On a CNC router, this plate joins the carriage on the beam to the upright tool slide in front. Positions are across from the carriage's centre, then height above the table. Four M5 axle bolts to a rear plate stand at ±60 / 124 and 224; the lower two need play adjustment. The slide's rail, 60 mm wide, runs between 24 mm V-wheels with axles at ±40. Its lead-screw nut takes M5 at ±10 / 188. The screw turns 6 mm ahead of the plate, and its 14 mm collar rises to height 122. The slide's foot stops against the plate's lower edge at 112, and a block at −20 lands on its upper edge at 260. A home switch needs M2 at −42.4 / 169.75 and 179.25, a cable clip M4 at −54 / 205. The tool takes 25 N sideways at height 42. Build 80 a year.

Wheels on both faces must stay square to each other, so all their holes go into one flat plate of 4 mm S235. It is laser cut, all but the two M2 holes: their 1.6 mm cores are too fine for the laser in 4 mm steel, and are drilled. A jig guides the drill, reamer and taps.

I give the slide four wheels a side, at heights 125, 155, 194 and 235. The lowest sits 13 mm above the edge to shorten the tool's overhang, and takes 25 × (83 + 110) / 110 = 44 N. The left column has plain 5.1 mm holes. The right column and the lower beam bolts have 7.2 mm holes, set 0.79 mm aside for eccentric spacers.

The collar's 7 mm radius reaches 1 mm into the plate's plane, so a notch 20 mm wide and 12 mm high opens the lower edge and clears it by 2 mm at the top of the stroke. The rest of that edge, and the flat top, take the two end stops.

The model, in build123d:

```python
"""Front plate."""

from build123d import *

CELL = 20
PLATE = 4
M2, M3, M4, M5 = 2, 3, 4, 5
CLEAR = {M3: 3.4, M4: 4.5, M5: 5.5}
AXLE_HOLE, ECCENTRIC_HOLE, THROW = 5.1, 7.2, 0.79
WHEEL_OFF = 10  # axle from the rail's face, with the eccentrics pressing the bevels into the V
BEAM_LOW = 134
BEAM_H = 4 * CELL
BEAM_TOP = BEAM_LOW + BEAM_H
CARRIAGE_HALF = 70
CARRIAGE_LOW = 112
FRONT_PEAK = 260
X_WHEEL_SPAN = 60
X_UPPER_WHEELS = [(k * X_WHEEL_SPAN, BEAM_TOP + WHEEL_OFF) for k in (-1, 1)]
X_LOWER_WHEELS = [(k * X_WHEEL_SPAN, BEAM_LOW - WHEEL_OFF) for k in (-1, 1)]
FRONT_HALF_OUTLINE = [(CARRIAGE_HALF, CARRIAGE_LOW, 6), (CARRIAGE_HALF, 134, 8), (62, 144, 10), (62, 204, 10),
                      (CARRIAGE_HALF, 214, 8), (CARRIAGE_HALF, 233, 6), (33, FRONT_PEAK, 8)]
COLLAR_NOTCH = (20, 12)
Z_RAIL_W = 3 * CELL
Z_WHEEL_SPAN, Z_WHEEL_HEIGHTS = Z_RAIL_W / 2 + WHEEL_OFF, (125, 155, 194, 235)
NUT_BLOCK_Z = 188
NUT_SCREWS = 20
SWITCH_HOLES = 9.5
SWITCH_PRESSED = 14.4
CAM_W = 16
CAM_TO_SWITCH = CAM_W / 2 + SWITCH_PRESSED
Z_CAM_X = -CELL
Z_SWITCH = (Z_CAM_X - CAM_TO_SWITCH, sum(Z_WHEEL_HEIGHTS[1:3]) / 2)
Z_SWITCH_CLIP = (-54, 205)  # on the front plate


def outline(corners):
    """A polygon through corners (x, y, radius)."""
    with BuildSketch() as sketch:
        with BuildLine():
            Polyline(*[c[:2] for c in corners], close=True)
        make_face()
        for x, y, radius in corners:
            if radius:
                fillet(sketch.vertices().sort_by_distance((x, y, 0))[0], radius)
    face = sketch.face()
    return face if face.normal_at().Z > 0 else -face


def both_sides(half):
    return half + [(-x, y, radius) for x, y, radius in reversed(half)]


def holes(places, d):
    """Holes in the sketch that is being drawn."""
    with Locations(*places):
        Circle(d / 2, mode=Mode.SUBTRACT)


def thrown(places):
    """An eccentric's hole lies beside its axle, so that it adjusts both ways."""
    return [(x + THROW, y) for x, y in places]


def switch_screws(at, along):
    return [(at[0] + k * along[0] * SWITCH_HOLES / 2, at[1] + k * along[1] * SWITCH_HOLES / 2) for k in (-1, 1)]


with BuildPart() as plate:
    with BuildSketch():
        half = [(COLLAR_NOTCH[0] / 2, CARRIAGE_LOW + COLLAR_NOTCH[1], 3), (COLLAR_NOTCH[0] / 2, CARRIAGE_LOW, 2)]
        add(outline(both_sides(half + FRONT_HALF_OUTLINE)))
        holes(X_UPPER_WHEELS + [(-Z_WHEEL_SPAN, z) for z in Z_WHEEL_HEIGHTS], AXLE_HOLE)
        holes(thrown(X_LOWER_WHEELS) + [(Z_WHEEL_SPAN, z + THROW) for z in Z_WHEEL_HEIGHTS], ECCENTRIC_HOLE)
        holes([(k * NUT_SCREWS / 2, NUT_BLOCK_Z) for k in (-1, 1)], CLEAR[M5])
        holes(switch_screws(Z_SWITCH, (0, 1)), M2)
        holes([Z_SWITCH_CLIP], M4)
    extrude(amount=PLATE)

result = plate.part
```
